A thermal camera core tilts by hand between two upright plates. This part holds the core's rear half and gives the tilt joint something to clamp. Datum: the tilt axis, with the lens looking toward -x.

- Core: 21 mm square, 23 g, back face at x 5.5, body forward to x -11. On the tilt axis it has an M2 thread in each side.
- Plates: inner faces 27 mm apart. A rubber washer, 8 mm across and 2 mm thick, goes between each plate and this part.
- Three leads leave the middle of the core's back.
- Behind the axis, everything must turn within a 15 mm radius.
- The set angle must survive 5 g jolts.
- One per module: at most 50,000 a year, likely far fewer.

The tilt screws pass through this part into the core, so it is squeezed between washer and core each time the joint is tightened. A snug box in PA6-GF30 takes that without creeping much, and its core draws out toward the lens.

The box is open in front, 23.5 mm square outside and 21.25 inside at its mouth, with walls of about 1.1 mm. About 0.4 mm of squeeze is shared by the two washers and makes the friction that holds the angle; its torque is to be tested.

The box runs from x -4.5 to 7.5. Its rear edges are rounded to 2 mm, so it turns within 13.1 mm.

Inside, the floor's corners are coved. The core would ride up on them, so it seats on four 2 mm pads that stand 0.7 mm off the floor. A 14 x 12 mm window in the back lets the leads out. Two 2.2 mm holes on the axis, formed by side cores, pass the screws.

The part in FreeCAD (millimetres):

```python
"""Thermal cradle. The tilt axis along y, the lens toward -x."""

import math
import FreeCAD as App
import Part
from FreeCAD import Vector

SIDES = (-1, 1)  # port, starboard
WALL = 1.3
COVE = 0.7
CORE = 21


def outline(length, width, radius, w):
    """A rounded rectangle about the x axis, at x = w; the length along y."""
    arcs = []
    for u, v, start in [(1, 1, 0), (-1, 1, 90), (-1, -1, 180), (1, -1, 270)]:
        centre = Vector(w, u * (length / 2 - radius), v * (width / 2 - radius))
        angles = [math.radians(start + turn) for turn in (0, 45, 90)]
        arcs.append([centre + Vector(0, radius * math.cos(a), radius * math.sin(a)) for a in angles])
    edges = []
    for arc, following in zip(arcs, arcs[1:] + arcs[:1]):
        edges.append(Part.Arc(*arc).toShape())
        edges.append(Part.LineSegment(arc[-1], following[0]).toShape())
    return Part.Wire(edges)


def prism(length, width, radius, w0, w1, draft):
    """An outline extruded from w0 to w1; it narrows on the way by the draft."""
    inset = (w1 - w0) * math.tan(math.radians(draft))
    end = outline(length - 2 * inset, width - 2 * inset, radius - inset, w1)
    return Part.makeLoft([outline(length, width, radius, w0), end], True, True)


def tub(length, width, corner, w0, w1, draft, radius=COVE):
    """A prism whose far edge is round: the room of a pocket with a coved floor."""
    room = prism(length, width, corner, w0, w1, draft)
    return room.makeFillet(radius, [e for e in room.Edges if e.CenterOfMass.x > w1 - 0.01])


def posts(places, d, w0, w1, draft):
    """Round bosses of diameter d at w0."""
    length = abs(w1 - w0)
    end = d / 2 - length * math.tan(math.radians(draft))
    way = Vector(w1 - w0, 0, 0)
    return [Part.makeCone(d / 2, end, length, Vector(w0, u, v), way) for u, v in places]


M2_CLEAR = 2.2
CRADLE, CORE_BACK = CORE + 2.4, 5.5
CRADLE_FLOOR = CORE_BACK + COVE

cradle = tub(CRADLE + 0.1, CRADLE + 0.1, 2.4, -4.5, CRADLE_FLOOR + WALL, 0.6, COVE + WALL)
cradle = cradle.cut(tub(CORE + 0.25, CORE + 0.25, 1.2, -4.5, CRADLE_FLOOR, 0.6))
pads = posts([(8.2 * u, 7.2 * v) for u in SIDES for v in SIDES], 2, CRADLE_FLOOR + 0.1, CORE_BACK, 10)
cradle = cradle.multiFuse(pads)  # the core seats on four pads, clear of the cove
window = Part.Face(outline(14, 12, 2, CORE_BACK - 1))
cradle = cradle.cut(window.extrude(Vector(CRADLE_FLOOR + 2 - (CORE_BACK - 1), 0, 0)))
cradle = cradle.cut(Part.makeCylinder(M2_CLEAR / 2, 30, Vector(0, -15, 0), Vector(0, 1, 0)))

result = cradle.removeSplitter()
Part.show(result)
```
